A drone's plug-in battery pack is an ABS tray that needs closing for life, so that no user can reach the lithium cell. Datum: tray rim at z 0, middle of the nose end; y runs forward.

- Tray outline: 22.8 mm wide, from y 0 back to y −51.8, with the tail corners cut by 1.6 × 2.2 mm. Its walls are 1.05 mm thick.
- The cell's top lies at z −0.8 and may swell to z −0.05.
- A socket, 7 mm wide, lies at the nose with its top at z 0. It sits in a cradle 9.6 mm wide and opens through a gap of 5.6 mm in the nose wall. Nothing may run into it.
- The pack slides under a deck at z 1.25, with 0.1 mm of play over the floor below it. Two ramps at x ±8.5 come down to z 1.1 over the last 7 mm at the nose.
- Needed: 300,000 a year.

Closing for life, without screws and in little height, points to an ultrasonic weld. The lid is therefore ABS like the tray, injection moulded.

The plate is 1.05 mm thick. That leaves 0.05 mm under the ramps, which keep the pack's nose from lifting, and 0.2 mm under the deck. The director's melt, 0.066 mm² in section, can stay in the joint as a film of 0.06 mm over the 1.05 mm wall, and lifts the lid by as much. The pack then settles into the play below it, and 0.05 + 0.1 − 0.06 = 0.09 mm remains at the ramps. Its upper edge is bevelled by about 0.3 mm. The underside is flat over the cell, so swelling has the full height up to the rim.

An energy director, 0.4 mm wide and 0.3 mm high, runs along the middle of the tray's wall. It concentrates the weld there, and is left out across the socket's gap so that no melt enters the contacts.

Five ribs, about 1.2 mm deep, locate the lid before welding: one inside the tail, one on each side of the cradle, and one along each side wall near the tail. They stand 0.1 to 0.2 mm clear of the tray's walls, and 0.06 mm clear of its rounded nose corners, so they do not carry the weld pressure.

The two ribs along the side walls hold the tail sideways. The tail's rib ends over 1 mm short of the cut corners, and without the side ribs the play at both ends lets the lid's tail swing by about 0.6 mm to each side. The director's middle lies only 0.52 mm from the wall's edges, so it can then miss the wall there. The side ribs are 1 mm thick and run from y −49 to −48, with their outer faces at x ±10.25, 0.1 mm clear of the walls. They let the tail move by about 0.1 mm to each side, which keeps the director's middle 0.4 mm inside the wall's edges. They end 0.3 mm behind the cell, which reaches back to y −47.7 at most, so the lid's play of up to 0.2 mm along the pack does not bring them onto it.

The model, in CadQuery:

```python
"""Battery lid, drawn where it lies in the drone: the tray's rim is at z 13.95 and its nose end at y 15.2."""

import math
import cadquery as cq

WALL = 1.0
DRAFT = 0.6             # degrees, on bosses, ribs and bores
PLAY = 0.1              # a side, between mouldings
DECK_Z = 15.2           # underside of the deck over the pack
PACK_HALF = 11.4
PACK_WALL = 1.05        # the case is closed all round
PACK_Y = (-36.6, 15.2)
PACK_TOP = DECK_Z - 2 * PLAY
PACK_RIM = PACK_TOP - PACK_WALL
DIRECTOR = (0.4, 0.3)   # width and height of the lid's energy director
SOCKET = (7.0, 5.0, 3.6)
CRADLE_HALF = SOCKET[0] / 2 + 0.08      # half width of the socket's seat
CRADLE_WALL = 1.2
CONTACT_Z = PACK_RIM - SOCKET[2] / 2


def both(half):
    """A whole outline, anticlockwise, from its right half."""
    return list(half) + [(-x, y, r) for x, y, r in reversed(half)]


def outline(corners, z, inset=0.0):
    """A closed wire of lines and arcs through the rounded corners of a convex outline at level z, moved in by inset."""
    points, arcs = [cq.Vector(x, y, z) for x, y, r in corners], []
    for k, p in enumerate(points):
        a, b = (p - points[k - 1]).normalized(), (points[(k + 1) % len(points)] - p).normalized()
        turn = a.getAngle(b)
        inward = cq.Vector(-(a + b).y, (a + b).x, 0).normalized()
        p = p + inward * (inset / math.cos(turn / 2))
        r = max(corners[k][2] - inset, 0.25)
        reach, sag = r * math.tan(turn / 2), r / math.cos(turn / 2) - r
        arcs.append((p - a * reach, p + inward * sag, p + b * reach))
    edges = []
    for arc, after in zip(arcs, arcs[1:] + arcs[:1]):
        edges.append(cq.Edge.makeThreePointArc(*arc))
        edges.append(cq.Edge.makeLine(arc[2], after[0]))
    return cq.Wire.assembleEdges(edges)


def stacked(corners, *levels):
    """A drafted body on one outline; each level is (z, inset)."""
    wires = [outline(corners, z, inset) for z, inset in levels]
    return cq.Workplane(obj=cq.Solid.makeLoft(wires, True))


def rib(x0, x1, y0, y1, z0, z1, draft=DRAFT):
    """A rib or window of that size at z0, which narrows toward z1."""
    e = abs(z1 - z0) * math.tan(math.radians(draft))
    length, width = abs(x1 - x0), abs(y1 - y0)
    return (
        cq.Workplane("XY", origin=((x0 + x1) / 2, (y0 + y1) / 2, z0))
        .rect(length, width)
        .workplane(offset=z1 - z0)
        .rect(length - 2 * e, width - 2 * e)
        .loft(ruled=True)
    )


def pack_outline():
    return both([(PACK_HALF - 1.6, PACK_Y[0], 1.4), (PACK_HALF, PACK_Y[0] + 2.2, 1.4), (PACK_HALF, PACK_Y[1], 1.4)])


def socket_notch():
    return rib(-SOCKET[0] / 2 + 0.7, SOCKET[0] / 2 - 0.7, PACK_Y[1] - 3, PACK_Y[1] + 2, PACK_RIM, CONTACT_Z - SOCKET[2] / 2)


lid = stacked(pack_outline(), (PACK_RIM, 0), (PACK_TOP - 0.3, 0.02), (PACK_TOP, 0.3))

# energy director along the rim, drawn as moulded: the weld melts it into the tray; it stops at the socket
(width, height), middle = DIRECTOR, PACK_WALL / 2
director = (
    stacked(pack_outline(), (PACK_RIM, middle - width / 2), (PACK_RIM - height, middle - 0.02))
    .cut(stacked(pack_outline(), (PACK_RIM, middle + width / 2), (PACK_RIM - height, middle + 0.02)))
    .cut(socket_notch())
)
lid = lid.union(director)

# locating ribs inside the tray's ends
lid = lid.union(rib(-8, 8, PACK_Y[0] + PACK_WALL + 0.2, PACK_Y[0] + 2 * PACK_WALL + 0.3, PACK_RIM + 0.3, PACK_RIM - 1.2))
for s in (1, -1):
    lid = lid.union(rib(s * (CRADLE_HALF + CRADLE_WALL + PLAY), s * (PACK_HALF - PACK_WALL - 0.1),
                        PACK_Y[1] - 2 * PACK_WALL - 0.3, PACK_Y[1] - PACK_WALL - 0.2, PACK_RIM + 0.3, PACK_RIM - 1.2))
    # along the side wall, behind the cell: holds the lid's tail sideways
    lid = lid.union(rib(s * (PACK_HALF - PACK_WALL - PLAY - WALL), s * (PACK_HALF - PACK_WALL - PLAY),
                        PACK_Y[0] + 2.8, PACK_Y[0] + 2.8 + WALL, PACK_RIM + 0.3, PACK_RIM - 1.2))

result = lid
```
